This part holds the guide rail of a wafer elevator upright and straight. Datum: the deck it stands on, the rail's centre line, and the upright plate's face; "out" is from that face, left and right are as seen from behind the plate, in mm.

- Rail: 15 wide, 230 long, from 88.2 up, underside 30 out; six M3 screws, 40 apart, from 103.2 up. One side must be held straight.
- Two blocks, 32 wide and 42 long, run with their undersides 4 off the rail's seat. At the ball rows, 37 out, each pushes up to 670 N sideways if the drive jams.
- Plate: M5 screws at 52.45, 171.45 and 290.45 up; 4 mm dowels at 81.45 and 261.45, standing 7 out.
- Deck: M5 screw from below, 18 out.
- Drive bracket: ends 9.5 left; M5 thread 230.55 up, 22 out.
- 9.5 right: four sensors on M3 pairs, 19 apart, centred 80.7 up (24.5 out), and 108.7, 137.7 and 215.7 up (15.5 out); cover post, M3, 279.2 up, 22 out; three cable tie mounts, M3, 179.2, 254.2 and 301.2 up, 16 out.
- 200 a year, in air.

A rail is only as straight as what it is screwed to, so the rib is a solid bar with one accurate seat. It is milled from 6061-T6, and seat and shoulder are cut together so that they are true to each other.

The bracket and the sensors set the width at 19 mm. That leaves 2 mm beside the rail for a shoulder, against which the rail is pushed. The shoulder is 2 mm high and the blocks run 4 mm above the seat, so they clear it by 2 mm.

Sideways load bends the rib at the plate. If only the block's 42 mm of length carried it, where broken edges leave 18.2 mm of width, 670 × 37/(42 × 18.2²/6) would be 11 MPa.

The dowels stand in upright slots. They set the rib sideways but let it come down onto the deck before the screws are tightened. At 320 mm high it backs the rail to its end. The screw into the drive bracket is sunk in the right side.

The model, in CadQuery:

```python
"""Rib."""

import cadquery as cq

PITCH = {2.5: 0.45, 3: 0.5, 4: 0.7, 5: 0.8, 6: 1}
TAP_DRILL = {2.5: 2.05, 3: 2.5, 4: 3.3, 5: 4.2, 6: 5}
CLEAR = {2: 2.4, 2.5: 2.7, 3: 3.4, 4: 4.5, 5: 5.5, 6: 6.6}
COUNTERBORE = {5: (9.2, 5.2)}  # diameter, depth
LONG_M5 = (5, 13)
SHORT_M5 = (5, 10)
SHORT_M3 = (3, 6.5)
LONG_M3 = (3, 8)
DOWEL_TRAVEL = 1
DOWEL_SLIP = (4.02, 8)
EDGE_BREAK = 0.4
LEG_H = 38.1
END_T = 12.7
DECK_Z = LEG_H + END_T
MAIN_H = 342.9
MAIN_T = 10
RIB_SCREW_PITCH = 119
RIB_T, RIB_D, RIB_H, RIB_SHOULDER, RIB_DOWEL_SPAN = 19, 32, 320, 2, 180
RIB_FOOT_Y, RIB_CROSS_Y = 28, 32
RAIL_W = 15
RAIL_PITCH = 40
RAIL_HOLES = 6
RAIL_Z = 254
BRACKET_Z = 275
BRACKET_T = 12.7
BRACKET_MID = BRACKET_Z + BRACKET_T / 2
STROKE = 100
OVERRUN = 2
STAGE_AT = 80  # the lift at which the pins' tips are flush with the chamber's stage
PINS_DOWN, STATION_WINDOW = STAGE_AT - 3, 1  # a station's sensor trips so far before the station
BUMPER_CRUSH = 0.5
ARM_T = 22
ARM_TOP = BRACKET_Z - BUMPER_CRUSH - OVERRUN
ARM_Z = ARM_TOP - ARM_T
FLAG_H = 16
FLAG_Z = ARM_Z + FLAG_H / 2
SENSOR_HOLES = 19
FLAG_FINGER_H = 8
SENSOR_Y, SENSOR_PITCH, FAR_SETBACK = 25.5, 28, 9  # the far limit's sensor stands so much further out than the others
HOME_Z = FLAG_Z + FLAG_H / 2
DOWN_Z, UP_Z = HOME_Z - PINS_DOWN - STATION_WINDOW, HOME_Z - FLAG_FINGER_H - STROKE + STATION_WINDOW
FAR_Z = UP_Z - SENSOR_PITCH
RIB_TIE_Y, RIB_TIE_Z = 26, (230, 305, 352)
PILLAR_Y = 32
PILLAR_Z = 330

# The rib's faces, each with its normal into the material
UP = cq.Plane.named("XY")
BACK = cq.Plane.named("ZX")
FRONT = cq.Plane.named("XZ", origin=(0, RIB_D - RIB_SHOULDER, 0))
LEFT = cq.Plane.named("ZY", origin=(RIB_T / 2, 0, 0))


def local(spots):
    """Points (z, y) of the product, as seen from the rib's origin."""
    return [(z - DECK_Z, y - MAIN_T) for z, y in spots]


def drill(spots, way, d, depth):
    return cq.Workplane(way).pushPoints(spots).circle(d / 2).extrude(depth)


def tap(spots, way, d, depth):
    """Blind threads, drilled three pitches deeper."""
    return drill(spots, way, d, depth).union(drill(spots, way, TAP_DRILL[d], depth + 3 * PITCH[d]))


def counterbore(spots, way, d, depth):
    return drill(spots, way, CLEAR[d], depth).union(drill(spots, way, *COUNTERBORE[d]))


LIMIT_SENSORS = [(HOME_Z, SENSOR_Y), (FAR_Z, SENSOR_Y + FAR_SETBACK)]
STATION_SENSORS = [(z, SENSOR_Y) for z in (DOWN_Z, UP_Z)]
RIB_SCREWS = [(MAIN_H / 2 + k * RIB_SCREW_PITCH, 0) for k in (-1, 0, 1)]
RIB_DOWELS = [(MAIN_H / 2 + a * RIB_DOWEL_SPAN / 2, 0) for a in (-1, 1)]
RIB_FOOT_SCREW = [(0, RIB_FOOT_Y - MAIN_T)]
RIB_CROSS_SCREW = [(BRACKET_MID, RIB_CROSS_Y)]
RAIL_SCREWS = [(0, RAIL_Z - DECK_Z + (k - (RAIL_HOLES - 1) / 2) * RAIL_PITCH) for k in range(RAIL_HOLES)]
SENSOR_SCREWS = [(z + a * SENSOR_HOLES / 2, y) for z, y in LIMIT_SENSORS + STATION_SENSORS for a in (-1, 1)]
RIB_TIES = [(z, RIB_TIE_Y) for z in RIB_TIE_Z]
PILLAR = [(PILLAR_Z, PILLAR_Y)]

rail_seat = (  # the rail's seat and shoulder
    cq.Workplane("XY")
    .box(RIB_T, RIB_SHOULDER, RIB_H, centered=False)
    .translate((-RAIL_W / 2, RIB_D - RIB_SHOULDER, 0))
)
dowel_slots = (  # the dowels' seats leave them free one way
    cq.Workplane(BACK)
    .pushPoints(RIB_DOWELS)
    .slot2D(DOWEL_TRAVEL + DOWEL_SLIP[0], DOWEL_SLIP[0])
    .extrude(DOWEL_SLIP[1])
)

result = (
    cq.Workplane("XY")
    .box(RIB_T, RIB_D, RIB_H, centered=(True, False, False))
    .faces("<Y or >Y")
    .edges()
    .chamfer(EDGE_BREAK)
    .cut(rail_seat)
    .cut(tap(RIB_SCREWS, BACK, *LONG_M5))
    .cut(dowel_slots)
    .cut(tap(RIB_FOOT_SCREW, UP, *SHORT_M5))
    .cut(tap(RAIL_SCREWS, FRONT, *LONG_M3))
    .cut(counterbore(local(RIB_CROSS_SCREW), LEFT, 5, RIB_T))
    .cut(tap(local(SENSOR_SCREWS + RIB_TIES + PILLAR), LEFT, *SHORT_M3))
)
```
